A camera drum turns with a motor shaft in a drone's nose, and this part joins the two.
- Shaft: a flange 32 mm across with a 16 mm pilot and four M3 threads on a radius of 12.5, at 45° to the upright.
- A yoke is screwed on over the same pilot by the same four screws, so the part is clamped between flange and yoke. Every millimetre here lengthens the nose.
- Stop pin: 5 mm across, fixed in the yoke on a radius of 30, level with the axis. It reaches 12 mm back from the yoke's rear face, through the plane of this part.
- Drum: four posts, 7.2 mm across, on a radius of 74, at the same angles. They meet the part's front face and take 2.9 mm tapping screws from behind.
- The drum weighs 0.11 kg, and its centre of mass lies 65 mm ahead. A landing shakes it at 35 g.
- 200 a year.

Thinness decides the shape: a flat cross of 1.5 mm sheet, laser-cut and tumbled. Four arms, 10 mm wide, run from a 40 mm hub out to the posts. Between them the space stays open and light, and lets the stop pin through.

The landing gives 0.11 x 35 x 9.81 = 38 N, and at 65 mm a moment of 2,450 N mm. Shared by four posts that stand 52 mm above and below the axis, that is about 12 N on each. An arm free at its end would see 12 x 54 / 3.75 = 170 MPa where it leaves the hub. 6061-T6 yields near 275 MPa; soft aluminium would bend.

The centre hole is 16.2 mm, so the pilot centres the part and passes on into the yoke. All eight screw holes are 3.4 mm, which lets the drum be set true before its screws are tightened.

CAD program (FreeCAD, mm):

```python
"""Drum spider."""

import math
import FreeCAD as App
import Part
from FreeCAD import Vector

SPIDER_T = 1.5
SPIDER_R = 74
OUTPUT_D = 32
OUTPUT_SCREW_R = 12.5
PILOT_D = 16
CLEAR = {2: 2.4, 2.5: 2.9, 3: 3.4, 4: 4.5}  # clearance holes


def polar(radius, angle):
    return radius * math.cos(math.radians(angle)), radius * math.sin(math.radians(angle))


def circle_of(radius, angles=(45, 135, 225, 315)):
    return [polar(radius, a) for a in angles]


def disc(radius, x=0, y=0):
    """A round plate, half of it to each side of z = 0."""
    return Part.makeCylinder(radius, SPIDER_T, Vector(x, y, -SPIDER_T / 2))


def arm(length, width, angle):
    """A round-ended arm from the centre, half of it to each side of z = 0."""
    z = -SPIDER_T / 2
    r = width / 2
    a, b = Vector(0, -r, z), Vector(length, -r, z)
    c, d = Vector(length, r, z), Vector(0, r, z)
    wire = Part.Wire([
        Part.LineSegment(a, b).toShape(),
        Part.Arc(b, Vector(length + r, 0, z), c).toShape(),
        Part.LineSegment(c, d).toShape(),
        Part.LineSegment(d, a).toShape(),
    ])
    solid = Part.Face(wire).extrude(Vector(0, 0, SPIDER_T))
    return solid.rotated(Vector(0, 0, 0), Vector(0, 0, 1), angle)


# The hub's seam is turned to lie inside an arm
hub = disc(OUTPUT_D / 2 + 4).rotated(Vector(0, 0, 0), Vector(0, 0, 1), 45)
spider = hub.multiFuse([arm(SPIDER_R, 10, a) for a in (45, 135, 225, 315)]).removeSplitter()

holes = [disc(PILOT_D / 2 + 0.1)]
for x, y in circle_of(OUTPUT_SCREW_R) + circle_of(SPIDER_R):
    holes.append(disc(CLEAR[3] / 2, x, y))

result = spider.cut(holes)
Part.show(result)
```
